A vacuum pump with its motor, 69 kg together, rests on two identical feet above a steel floor. The feet are fixed to the pump on the bench; then the whole set is slid in over the floor and bolted down.

Datum: the line through the pump's two screw holes, across the shaft.
- Pump: flat sole 45 mm above the floor, with two M10 threads 44 mm apart and 21 mm deep.
- Floor: two holes for M8 screws, 156 mm apart, on a line 23 mm from the datum toward the motor. The screws come from below and take nuts on top.
- On the side away from the motor, the housing hangs 6 mm below the sole from 13 mm beyond the datum.
- Nothing may stick out below the foot.
- Shaft torque 7.4 N·m, steady shaking, damp air.
- 40 a year.

The foot is a solid block that reaches across the floor. I saw it from 6061 aluminium bar and mill it: it drills fast, and steel would weigh nearly three times as much.

It measures 70 × 180 × 45 mm. The pump's screws sit 23 mm off its middle, so the block ends 12 mm beyond them, just short of the low housing.

Two 11 mm holes take M10 screws from below. Their heads sink into 18 mm counterbores 13 mm deep, so the foot slides flat over the floor. With 32 mm left to clamp, a 50 mm screw enters the pump by 18 mm.

The M8 holes are 9 mm and lie on the block's middle line, where the top is flat for the nuts. On the motor side the upper edge is milled to a slope; the other has a 4 mm chamfer.

The model, in OpenSCAD:

```openscad
// Pump foot. Origin: middle of the underside, 23 mm from the datum toward the motor; x points away from the motor, z up.

$fn = 96;
eps = 0.3;

SIDES = [-1, 1];

SEAT_SCREW_Y = 78;
FOOT_SIZE = [70, 180, 45];
FOOT_OFFSET = 23;
FOOT_PITCH = 44;
FOOT_SLOPE = [22, 28];
FOOT_EDGE = 4;
FOOT_SECTION = [
    [-FOOT_SIZE[0] / 2, 0],
    [FOOT_SIZE[0] / 2, 0],
    [FOOT_SIZE[0] / 2, FOOT_SIZE[2] - FOOT_EDGE],
    [FOOT_SIZE[0] / 2 - FOOT_EDGE, FOOT_SIZE[2]],
    [FOOT_SLOPE[0] - FOOT_SIZE[0] / 2, FOOT_SIZE[2]],
    [-FOOT_SIZE[0] / 2, FOOT_SIZE[2] - FOOT_SLOPE[1]]
];
FOOT_GRIP = 32;

// A hole drilled upward from the underside.
module bore(d, depth) {
    translate([0, 0, -eps])
        cylinder(d = d, h = depth + eps);
}

module pump_foot() {
    difference() {
        rotate([90, 0, 0])
            linear_extrude(height = FOOT_SIZE[1], center = true)
                polygon(FOOT_SECTION);

        for (s = SIDES) {
            translate([FOOT_OFFSET, s * FOOT_PITCH / 2, 0]) {
                bore(11, FOOT_SIZE[2] + eps);
                bore(18, FOOT_SIZE[2] - FOOT_GRIP);
            }
            translate([0, s * SEAT_SCREW_Y, 0])
                bore(9, FOOT_SIZE[2] + eps);
        }
    }
}

pump_foot();
```
